- Threaded filling opening for two small bottles on a drone, one for petrol and one for fog liquid.
- Datum: the outside of the bottle's top.
- The bottle is HDPE, 3 mm thick, with a 30 mm hole in a flat 42 mm wide. The joint must be leak-tight for good.
- Takes a bought vented cap, M33 x 2, which seals on the neck's rim. Its skirt reaches 13 mm below the rim and may not touch anything.
- Filled from a can or funnel in the field.
- Loads: the cap tightened by hand, vibration.
- 400 a year, two for each drone.

Only HDPE welds reliably to an HDPE bottle, so the neck is HDPE too. It is round all over and 400 are needed, so it is turned from rod, with a clean cut thread for the cap.

A pilot of 29.8 mm, as long as the wall is thick, centres it in the 30 mm hole. The 0.2 mm of play lets it spin freely: a pilot of 30 mm would have none, and could bind there before the flange has melted. The flange above is 40 mm across, which just stays on the 42 mm flat and gives a weld ring 5 mm wide for spin welding.

The rim is 18 mm above the bottle. The cap's skirt then ends 5 mm up, 2 mm clear of the 3 mm flange, so the seal always meets the rim first. A groove between flange and thread gives the threading tool its run-out. The bore is 24 mm, wide enough for a funnel, and leaves 3.1 mm of wall at the groove.

CAD program (CadQuery, mm):

```python
"""Filler neck. z = 0 lies on the bottle."""

import cadquery as cq

LEAD_IN = 0.5
TANK_WALL = 3
FILLER_FLANGE, FILLER_H, FILLER_PILOT, FILLER_BORE, FILLER_THREAD = (40, 3), 18, 30, 24, (33, 2, 15)
WELD_PLAY = 0.2  # the pilot spins in the bottle's hole, which is FILLER_PILOT across


def relief(size):
    """The groove between a male thread and its shoulder: across and wide."""
    d, pitch, _ = size
    return round(d - 1.4 * pitch, 1), max(1.5 * pitch, 1.5)


def stud(size, z):
    """The corners of a male thread, from its shoulder at z to its end."""
    (d, _, length), (root, width) = size, relief(size)
    return [(r, z + h) for r, h in ((root / 2, 0), (root / 2, width), (d / 2, width), (d / 2, length - LEAD_IN), (d / 2 - LEAD_IN, length))]


r, pilot, (flange_d, flange_h) = FILLER_BORE / 2, (FILLER_PILOT - WELD_PLAY) / 2, FILLER_FLANGE
neck = (
    cq.Workplane("XZ")
    .polyline([
        (r, -TANK_WALL),
        (pilot, -TANK_WALL),
        (pilot, 0),
        (flange_d / 2, 0),
        (flange_d / 2, flange_h),
        *stud(FILLER_THREAD, flange_h),
        (r, FILLER_H),
    ])
    .close()
    .revolve(360, (0, 0, 0), (0, 1, 0))
)

result = neck
```
